Below the right shank of a walking frame, this part carries a swinging foot stirrup from both sides. Dimensions start at the middle of the ankle axis. The stirrup's ears have their outer faces 50 mm to each side, with 1 mm bush flanges on them. Each side needs a 10 mm pivot pin, whose flange takes M5 screws 12 mm before and behind the axis, and an M6 stop screw 25 mm above it. The shank is a flat plate whose outer face lies 73.5 mm to the wearer's right, with pairs of M6 clearance holes 30 mm apart at heights 114, 125, 136, 147 and 158 mm. The wearer's heel reaches 40 mm behind the axis. His 700 N goes through the sole to the floor, so the part carries the frame's own 170 N, acting at the middle of the foot. Only one is needed a year.

Both pivots must stay in line, and the shank is on one side only. One folded strip does it: a cranked plate outside, and a band 30 mm high that runs round behind the heel, 46.5 mm from the axis, to the inner pivot. There is no joint to slip, and both pivots are reamed in line after folding.

The load sits 75 mm from the plate's middle. At a bolt row 32.8 mm of its 46 mm width is left, so 3 mm thickness gives 170 × 75 / (32.8 × 3² / 6) = 260 MPa. Soft stainless would bend for good; hard-rolled 301 yields at about 1,100 MPa. It needs wide bends, 12 mm inside. The bolt holes are drilled, so that they have no burnt edge from the laser.

The cheeks stand 1.5 mm off the ears, for the bush flanges. Five rows of holes, 11 mm apart, adjust the leg's length. A wearer hanging with his full weight on the stirrup would bring the plate to 1,070 MPa, so it must not be used that way.

CAD program (CadQuery, mm):

```python
"""Lower leg right."""

import math
import cadquery as cq

SHANK = 415
STEEL_T = 3
LEG_BEND = 12  # hard-rolled sheet takes no tighter bend
CLEAR = {3: 3.4, 4: 4.5, 5: 5.5, 6: 6.6, 8: 9}
LINK_L = 255
LINK_ROW, HOLE_PITCH, HOLE_EDGE = 15, 11, 10
LINK_STATIONS = [HOLE_EDGE + k * HOLE_PITCH for k in range(5)]  # length adjustment, from each end
FACE_BOLT = 66
SHANK_START = FACE_BOLT - LINK_STATIONS[0]
LEG_W, LEG_TOP, JOG_AT, JOG, JOG_ANGLE = 46, 168, 95, 22, 55
LEG_HOLES = [(r * LINK_ROW, SHANK - SHANK_START - LINK_L + s) for s in LINK_STATIONS for r in (1, -1)]
BAND_LOW, BAND_TOP, BAND_BACK = 4, 34, 48
FOOT_W = 100
ANKLE_GAP = 1.5
FORK = FOOT_W / 2 + ANKLE_GAP  # from the foot's middle to the cheeks that carry it
PIN_D = 10
PIN_SCREW = 12
STOP_R = 25
STOP_M = 6


def edge_at(x, z):
    """Selects the edge across the plate at this corner of its section."""
    return cq.selectors.NearestToPointSelector((x, 0, z))


def make_lower_leg_left():
    """About the middle of the ankle axis: a cranked plate outside, and a band round the heel to the inner ear."""
    half = LEG_W / 2
    jog_start = JOG_AT - JOG / math.tan(math.radians(JOG_ANGLE))
    shift = STEEL_T / 2 * math.tan(math.radians(JOG_ANGLE / 2))
    inside = [(FORK, 0), (FORK, jog_start + shift), (FORK + JOG, JOG_AT + shift), (FORK + JOG, LEG_TOP)]
    outside = [(x + STEEL_T, z) for x, z in [(FORK, 0), (FORK, jog_start - shift), (FORK + JOG, JOG_AT - shift), (FORK + JOG, LEG_TOP)]]

    plate = (
        cq.Workplane("XZ", origin=(0, half, 0))
        .polyline(inside + outside[::-1])
        .close()
        .extrude(LEG_W)
        .edges(edge_at(*inside[1]) + edge_at(*outside[2]))
        .fillet(LEG_BEND + STEEL_T)
        .edges(edge_at(*outside[1]) + edge_at(*inside[2]))
        .fillet(LEG_BEND)
        .edges("|X and >Z")
        .fillet(5)
    )

    band_h = BAND_TOP - BAND_LOW
    band_inside = (
        cq.Workplane("XY", origin=(0, 0, BAND_LOW))
        .box(2 * FORK, BAND_BACK - STEEL_T / 2, band_h, centered=(True, False, False))
        .edges("|Z and >Y")
        .fillet(LEG_BEND)
    )
    band = (
        cq.Workplane("XY", origin=(0, 0, BAND_LOW))
        .box(2 * (FORK + STEEL_T), BAND_BACK + STEEL_T / 2, band_h, centered=(True, False, False))
        .edges("|Z and >Y")
        .fillet(LEG_BEND + STEEL_T)
        .cut(band_inside)
    )

    outer_ear = (
        cq.Workplane("YZ", origin=(FORK, 0, 0))
        .moveTo(-half, 0)
        .threePointArc((0, -half), (half, 0))
        .close()
        .extrude(STEEL_T)
    )
    inner_ear = (
        cq.Workplane("YZ", origin=(-FORK - STEEL_T, 0, 0))
        .moveTo(-half, 0)
        .threePointArc((0, -half), (half, 0))
        .lineTo(half, BAND_TOP)
        .lineTo(0, BAND_TOP)
        .tangentArcPoint((-half, BAND_TOP - half), relative=False)
        .close()
        .extrude(STEEL_T)
    )

    return (
        plate.union(band)
        .union(outer_ear)
        .union(inner_ear)
        .copyWorkplane(cq.Workplane("YZ", origin=(FORK + JOG + STEEL_T, 0, 0)))
        .pushPoints([(0, 0)])
        .hole(PIN_D)
        .pushPoints([(PIN_SCREW, 0), (-PIN_SCREW, 0)])
        .hole(5)
        .pushPoints([(0, STOP_R)])
        .hole(CLEAR[STOP_M])
        .pushPoints(LEG_HOLES)
        .hole(CLEAR[6])
    )


result = make_lower_leg_left().mirror("YZ")
```
